The cruise motor's speed controller sits inside an aircraft's nose tube and must lose about 10 W to the air outside, which passes at 20 m/s or more. The tube is 55 mm across with a 53 mm bore. A flat cut 20.5 mm below its axis leaves an opening 92.4 mm long and 36.7 mm wide at the outer surface.

This part shuts the opening and carries the controller, which is 62 x 32 x 14 mm with M3 threads on 44 x 25.8 mm. It is fixed to the tube at M3 threads on 80 x 25.8 mm, about the same centre. Controller and part should come out together from below. Rain and grit strike it. 120 a year.

A bare plate of 92 x 36 mm offers 3,300 mm². At an assumed 60 W/m²K it would run 50 K above the air at 10 W. Five lengthwise fins raise the area to about 8,000 mm² and bring that down to 21 K.

Aluminium 6061-T6 conducts well and mills cleanly. The blank is sawn from flat bar; fins, end walls and holes are cut in one set-up, then anodised against rain.

The plate is 2.5 mm thick and flat on top, for the controller and its heat paste. The fins are 1.6 mm thick and 2.5, 6.5, 7.5, 6.5 and 2.5 mm high, so they roughly follow the round of the tube; the middle one stands 3 mm proud of it.

All eight 3.4 mm holes lie midway between two fins, where a 7 mm gap takes the screw heads.

A plate with fins alone would not fully shut the opening. At each end of the cut the tube's bore would lie open below the plate, up to 3.5 mm high and 26 mm wide, and the air would drive rain and grit between the fins into the rear gap. So a wall 2 mm thick stands across each end, cut to the tube's outer round and thus 4.5 mm high at the middle. A bead of silicone fills the 0.2 mm left between each end and the tube, and is cut when the part comes out. A 6 mm cutter leaves 3 mm radii where fins and walls meet, clear of the screw heads, and a small ball cutter rounds the walls. These walls shelter the roots of the fins. If only the 3,700 mm² or so outside the tube's round shed heat, the part would run 45 K above the air, so the 21 K has still to be measured.

CAD program (CadQuery, mm):

```python
"""Heat spreader. The cruise controller is screwed to its flat face, on heat paste, and comes out with it. Its fins stand in the propeller's wash.
The flat face lies on z = 0, which is 20.5 mm below the tube's axis; the fins point down, and the tube runs along X.
A wall at each end closes the tube's bore below the plate."""

import math

import cadquery as cq

SPREADER_L = 92
SPREADER_W = 36
SPREADER_T = 2.5
COOLING_T = 1.6
COOLING_HS = (2.5, 6.5, 7.5, 6.5, 2.5)
SEAT_L = 12
CRUISE_ESC_SCREWS = 44
M3_CLEAR = 3.4
NOSE_D, SPREADER_Z = 55, -20.5  # the tube's outside, and the flat face from its axis
END_WALL_T = 2


def grid(dx, dy, x=0, y=0):
    return [(x + i * dx / 2, y + j * dy / 2) for i in (-1, 1) for j in (-1, 1)]


COOLING_PITCH = (SPREADER_W - COOLING_T) / (len(COOLING_HS) - 1)
COOLING_YS = [COOLING_PITCH * (k - 2) for k in range(len(COOLING_HS))]
SPREADER_SCREWS, CRUISE_ESC_HOLES = grid(SPREADER_L - SEAT_L, 3 * COOLING_PITCH), grid(CRUISE_ESC_SCREWS, 3 * COOLING_PITCH)

piece = cq.Workplane("XY").rect(SPREADER_L, SPREADER_W).extrude(-SPREADER_T)

for y, height in zip(COOLING_YS, COOLING_HS):
    piece = piece.union(
        cq.Workplane("XY", origin=(0, y, -SPREADER_T)).rect(SPREADER_L, COOLING_T).extrude(-height)
    )

wall_half_w = math.sqrt((NOSE_D / 2) ** 2 - (SPREADER_T - SPREADER_Z) ** 2)
for x in (-SPREADER_L / 2, SPREADER_L / 2 - END_WALL_T):  # end walls, flush with the tube's outside
    piece = piece.union(
        cq.Workplane("YZ", origin=(x, 0, 0))
        .moveTo(-wall_half_w, -SPREADER_T)
        .threePointArc((0, -SPREADER_Z - NOSE_D / 2), (wall_half_w, -SPREADER_T))
        .close()
        .extrude(END_WALL_T)
    )

result = (
    piece.faces(">Z")
    .workplane(origin=(0, 0, 0))
    .pushPoints(SPREADER_SCREWS + CRUISE_ESC_HOLES)
    .hole(M3_CLEAR)
)
```
